- Clamps the upper edge of a small rubber flap that closes a front corner of a mower's cutting space.
- Datum: the front one of two level M8 bolts; the other is 75 mm behind it.
- The flap is 5 mm thick. It reaches 40 mm ahead of the front bolt, 35 mm behind the rear bolt and 18 mm above both, and hangs 159 mm below them.
- Behind the flap is a 5 mm steel lug. The bolts are 25 mm long and their lock nuts 9.2 mm high.
- Grass and thrown stones push and tug at the flap.
- Wet grass, mud and grit.
- Needed: 600 a year.

Two bolt heads alone would pull through the rubber, so the clamp must press along nearly the whole edge. A flat strip does that: 143 x 40 mm, ending 2 mm short of the flap in front and 5 mm short behind, so that no steel edge stands out.

It is 3 mm S235. The bolts leave 25 - 9.2 - 5 - 5 = 5.8 mm for it, so 3 mm lets the thread pass well through the nut. The longest free end, 38 mm beyond the front bolt, stays stiff enough to hold soft rubber.

Laser cutting makes outline and holes at once and needs no die. The holes are 9 mm, which gives the M8 bolts 1 mm of play for a flap that has stretched. Corners have a 3 mm radius, and the strip is powder-coated against wet grass.

The model, in CadQuery:

```python
"""Side strip. The front bolt's axis lies at y = -600, z = 174; y runs to the rear, z up, and x = 0 is the middle of the thickness."""

import cadquery as cq

FLAP_Y = -642
STRIP_T = 3
FLAP_BOLT_Z = 174
SIDE_FLAP_Y, SIDE_FLAP_TOP, SIDE_FLAP_BOLTS = (FLAP_Y + 2, -490), 192, (-600, -525)  # close the corners between front flap and deck skirts

y0, y1 = SIDE_FLAP_Y[0] + 2, SIDE_FLAP_Y[1] - 5

strip = (
    cq.Workplane("YZ")
    .center((y0 + y1) / 2, SIDE_FLAP_TOP - 40 / 2)
    .rect(y1 - y0, 40)
    .extrude(STRIP_T / 2, both=True)
    .edges("|X")
    .fillet(3)
)

side_flap_holes = (
    cq.Workplane("YZ")
    .pushPoints([(y, FLAP_BOLT_Z) for y in SIDE_FLAP_BOLTS])
    .circle(9 / 2)
    .extrude(STRIP_T, both=True)
)

result = strip.cut(side_flap_holes)
```
